- A lift lever hangs from a base frame on this pin and swings 79 degrees about it.
- Datum: the outer face of the frame's sleeve, which is bored 20.03 mm and is 73.5 mm long.
- Next inboard come a 3 mm shim washer and the lever's flanged bush, bore 20.05, 11.5 mm long with its flange.
- Load: 2.5 kN across the pin at the lever, 8.5 mm beyond the sleeve's end.
- Outside the datum, 5 mm are free before cables begin.
- The pin goes in from outside and must come out again for service. Nothing may work loose.
- Dry indoor use; 320 a year.

The pin has to pass a stack of 73.5 + 3 + 11.5 = 88 mm and be held at both ends. Outside, a head 26 mm across and 3 high bears on the sleeve. Inside, a circlip sits in a groove of 19 mm diameter, 89.3 mm from the head. That leaves 1.3 mm of end play, so the frame cannot pinch the lever.

The 5 mm of room sets the head's height. The pin can creep outward by its end play, and by 0.1 mm more as the 1.2 mm circlip floats in its 1.3 mm groove. A head 4 mm high would then stand 4 + 1.3 + 0.1 = 5.4 mm out, 0.4 mm too far, and could rub the cables. So the head is 3 mm high, which keeps it within 4.4 mm.

The shank is 19.95 mm, which slides into both bores by hand. Bending at the sleeve's end is 2.5 kN x 8.5 mm = 21 N m, about 27 MPa in a 20 mm section. The groove lies beyond the lever, where the pin carries nothing.

C45 bar is turned in one piece with its head. A thin zinc coat of 5 micrometres keeps rust off without spoiling the fit. A 1 mm chamfer leads the end through bush and shim.

The part in CadQuery (millimetres):

```python
"""Lever pin."""

import cadquery as cq

LEVER_GRIP = 89.3
d = 20
grip = LEVER_GRIP
groove = 19
width = 1.3

r, head, end = d / 2 - 0.025, d / 2 + 3, -grip - width - 3

# The head is 3 high, as the pin can creep 1.4 outward and has 5 of room
result = (
    cq.Workplane("XZ")
    .polyline([
        (0, end),
        (r - 1, end),
        (r, end + 1),
        (r, -grip - width),
        (groove / 2, -grip - width),
        (groove / 2, -grip),
        (r, -grip),
        (r, 0),
        (head, 0),
        (head, 2.5),
        (head - 0.5, 3),
        (0, 3),
    ])
    .close()
    .revolve(360, (0, 0, 0), (0, 1, 0))
)
```
